Thirteen hinges of a small robot have a driven side and a free side, and this piece is the pivot on the free side: it stays fixed to the actuator while a sheet cheek turns on it, dry, at up to 350° a second and under up to 75 N. The actuator offers a round seat 8 mm across and 2 mm deep with an M3 thread in its floor; measured from that floor, the 2 mm cheek lies between 3.6 and 5.6 mm, has a reamed 8 mm bore, and must be held from coming off outward. It has to go in from outside after the cheek is in place, and 26 are needed a year.

A dry, slow pivot suits acetal, which slides on aluminium without grease. At 75 N the pressure in the cheek is 75 / (7.92 x 2) = 4.7 MPa, and the surface moves at only 24 mm/s.

The bush is a plain sleeve with a flange, turned from bar in one chucking, so that journal and flange run true. The journal is 7.92 mm, which leaves 0.08 mm of play in both the seat and the cheek. It is 6.0 mm long: the flange stops 0.4 mm outside the cheek, so the M3 screw clamps the bush to the actuator and never the cheek.

The flange is 11 mm across and 1.2 thick, enough to keep the cheek on. A 3.2 mm bore passes the screw, and a 0.3 mm chamfer leads the end through the cheek into its seat.

CAD program (FreeCAD, mm):

```python
"""Idler bush."""

import FreeCAD as App
import Part
from FreeCAD import Vector

FRAME_T = 2  # thickness of the cheek
M3_CLEAR = 3.2
CASE = 31
HALF = CASE / 2
HORN_Z = HALF + 4
BOSS_Z = HALF + 2.4
SEAT_DEPTH = 2
IDLER_D = 8
BUSH_PLAY, BUSH_END, BUSH_FLANGE_D, BUSH_FLANGE_T = 0.08, 0.4, 11, 1.2
BUSH_LEAD = 0.3
BUSH_L = HORN_Z + FRAME_T + BUSH_END - BOSS_Z + SEAT_DEPTH

bush = Part.makeCylinder((IDLER_D - BUSH_PLAY) / 2, BUSH_L)
bush = bush.makeChamfer(BUSH_LEAD, [e for e in bush.Edges if e.CenterOfMass.z < 0.01])
flange = Part.makeCylinder(BUSH_FLANGE_D / 2, BUSH_FLANGE_T, Vector(0, 0, BUSH_L))
bush = bush.fuse(flange).removeSplitter()
bush = bush.cut(Part.makeCylinder(M3_CLEAR / 2, BUSH_L + BUSH_FLANGE_T))

result = bush
Part.show(result)
```
